The truck's control box needs a removable front that also serves as its operating panel. 300 a year.

The door faces the truck's left. Measure from the box's lower rear corner, x forward and z up. The box is 590 x 305, its long edges folded to a 7 mm outside radius. Its lips have M4 nuts at x 30, 295 and 560, z 17 and 288.

The front carries:
- a touch screen, body 210 x 150, centred at 360, 165, with M4 screws 113 and 83 off centre;
- a stop button at 100, 205 and a key switch at 100, 105, both for 22.3 mm holes;
- an 80 mm fan behind it at 185, 175, bore 76.4, M4 screws on a 71.5 mm square.

The electronics give off 90 W, spread along the box. Expect the stop button to be struck with 100 N. Fingers must not reach the fan.

With this many openings in one flat face, the door is a single laser cut in 3 mm S235, powder-coated. It has no folded rim. A 100 N blow on the stop button, taken by a 100 mm wide strip between the screw rows, gives about 50 MPa beside the button's hole, so flat sheet will do.

It is 590 x 297, 4 mm short of the box at top and bottom, which keeps its edges within the rounded folds. The six door screws get 5.5 mm holes, because the welded box won't be exact.

Air enters through nine slots over the fan, cut to follow its round bore, and leaves through ten at the far end, so it sweeps most of the box. The outlet has more area, 3,400 mm² against 2,100. Its slots are 5 mm wide, which stops a finger but not its tip. ISO 13857 asks for 10 mm between a slot of that width and a moving part, and the fan's blades turn about 6 mm behind the door's outer face, its hub 3.4 mm. The nine fan slots are therefore 4 mm wide, for which 2 mm is enough; at 5 mm they would have 2,700 mm² of area, but the blades would be 4 mm too near. Holes of 5.4 mm around the screen cut-out take press-in M4 nuts.

The part in build123d (millimetres):

```python
"""Box door, drawn in its place on the truck: the box's lower rear corner lies at x = -1060, z = 1335, and y runs to the left."""

import math
from build123d import *

UP = (0, 0, 1)
LEFT = (0, 1, 0)
FORE = (1, 0, 0)
SIDES = (-1, 1)  # right, left
HANGING = (Align.CENTER, Align.CENTER, Align.MAX)
CLEAR = {3: 3.4, 4: 4.5, 5: 5.5, 6: 6.6, 8: 9, 10: 11, 12: 13.5, 16: 17.5, 20: 22}
WIDE = {4: 5.5, 5: 6.5, 6: 8, 8: 10, 10: 12, 12: 14.5, 16: 18.5}  # clearance across bends and welds
SKIN = 3
THIN = 10
PANEL_HOLE = 22.3  # IEC 60947-5-1 buttons and lamps
CLINCH_HOLE = 5.4  # self-clinching nuts M4
HALF = 500
RIGHT_IN = -HALF + SKIN + THIN
BOX_X = (-1060, -470)
BOX_Z = (1335, 1640)
BOX_DEPTH = 140
DOOR_Y = RIGHT_IN + BOX_DEPTH + SKIN
DOOR_SCREWS = [(x, DOOR_Y, z) for x in (-1030, -765, -500) for z in (BOX_Z[0] + 17, BOX_Z[1] - 17)]
SCREEN = (-700, DOOR_Y, 1500)
SCREEN_SIZE = (210, 150)
SCREEN_SCREWS = [(i * (SCREEN_SIZE[0] / 2 + 8), j * (SCREEN_SIZE[1] / 2 + 8), 6) for i in SIDES for j in SIDES]
DOOR_STOP, DOOR_KEY = (-960, DOOR_Y, 1540), (-960, DOOR_Y, 1440)
FAN = (-875, DOOR_Y, 1510)
FAN_BORE = 76.4
FAN_PITCH = 71.5
FAN_SCREWS = [(i * FAN_PITCH / 2, j * FAN_PITCH / 2, 0) for i in SIDES for j in SIDES]
DOOR_OUTLET, VENT_W, VENT_PITCH = (-530, 1490), 5, 8.5
FAN_VENT_W = 4  # ISO 13857: keeps fingertips off a fan 2 mm or more behind the outer face


def flank(y):
    """Sketch plane (x, z) at y; it looks to the right."""
    return Plane.XZ.offset(-y)


def box(u0, u1, v0, v1, r=0):
    return [(u0, v0, r), (u1, v0, r), (u1, v1, r), (u0, v1, r)]


def trace(corners, closed=True):
    """Lines and tangent arcs through the corners."""
    points, stops = [Vector(*c[:2]) for c in corners], []
    for k, (c, p) in enumerate(zip(corners, points)):
        if len(c) < 3 or not c[2]:
            stops.append((p,))
            continue
        a, b = (points[k - 1] - p).normalized(), (points[(k + 1) % len(points)] - p).normalized()
        half = math.acos(a.dot(b)) / 2
        leg = c[2] / math.tan(half)
        stops.append((p + a * leg, p + (a + b).normalized() * (c[2] / math.sin(half) - c[2]), p + b * leg))
    edges = []
    for here, there in zip(stops, stops[1:] + stops[:closed]):
        if len(here) == 3:
            edges.append(Edge.make_three_point_arc(*here))
        if (there[0] - here[-1]).length > 1e-6:
            edges.append(Edge.make_line(here[-1], there[0]))
    return Wire(edges)


def outline(corners, plane=Plane.XY, less=()):
    """Sketch of an outline, less other outlines."""
    with BuildSketch(plane) as sketch:
        add(Face(trace(corners)))
        for opening in less:
            add(Face(trace(opening)), mode=Mode.SUBTRACT)
    return sketch.sketch


def seat(point, way, lift=0):
    return Plane(Vector(point) + Vector(way) * lift, x_dir=UP if way[0] else FORE, z_dir=way).location


def seats(points, way, lift=0, on=Location()):
    return [on * seat(p, way, lift) for p in points]


def drill(places, d, depth):
    with Locations(*places):
        Cylinder(d / 2, depth, align=HANGING, mode=Mode.SUBTRACT)


x, _, z = SCREEN
u, v = SCREEN_SIZE[0] / 2 + 0.5, SCREEN_SIZE[1] / 2 + 0.5
with BuildPart() as door:
    extrude(outline(box(*BOX_X, BOX_Z[0] + 4, BOX_Z[1] - 4, 6), flank(DOOR_Y), [box(x - u, x + u, z - v, z + v, 2)]), SKIN)
    drill(seats(DOOR_SCREWS, LEFT), WIDE[4], SKIN)
    drill(seats([DOOR_STOP, DOOR_KEY], LEFT), PANEL_HOLE, SKIN)
    drill(seats(SCREEN_SCREWS, UP, -6, seat(SCREEN, LEFT)), CLINCH_HOLE, SKIN)
    drill(seats(FAN_SCREWS, UP, on=seat(FAN, LEFT)), CLEAR[4], SKIN)
    with BuildSketch(flank(DOOR_Y)):  # air comes in at the fan and leaves past the screen
        for u in (VENT_PITCH * k for k in range(-4, 5)):
            with Locations((FAN[0] + u, FAN[2])):
                SlotOverall(round(math.sqrt(FAN_BORE ** 2 - 4 * u ** 2)), FAN_VENT_W, rotation=90)
        with Locations(DOOR_OUTLET), GridLocations(VENT_PITCH, 80, 5, 2):
            SlotOverall(70, VENT_W, rotation=90)
    extrude(amount=SKIN, mode=Mode.SUBTRACT)

result = door.part
```
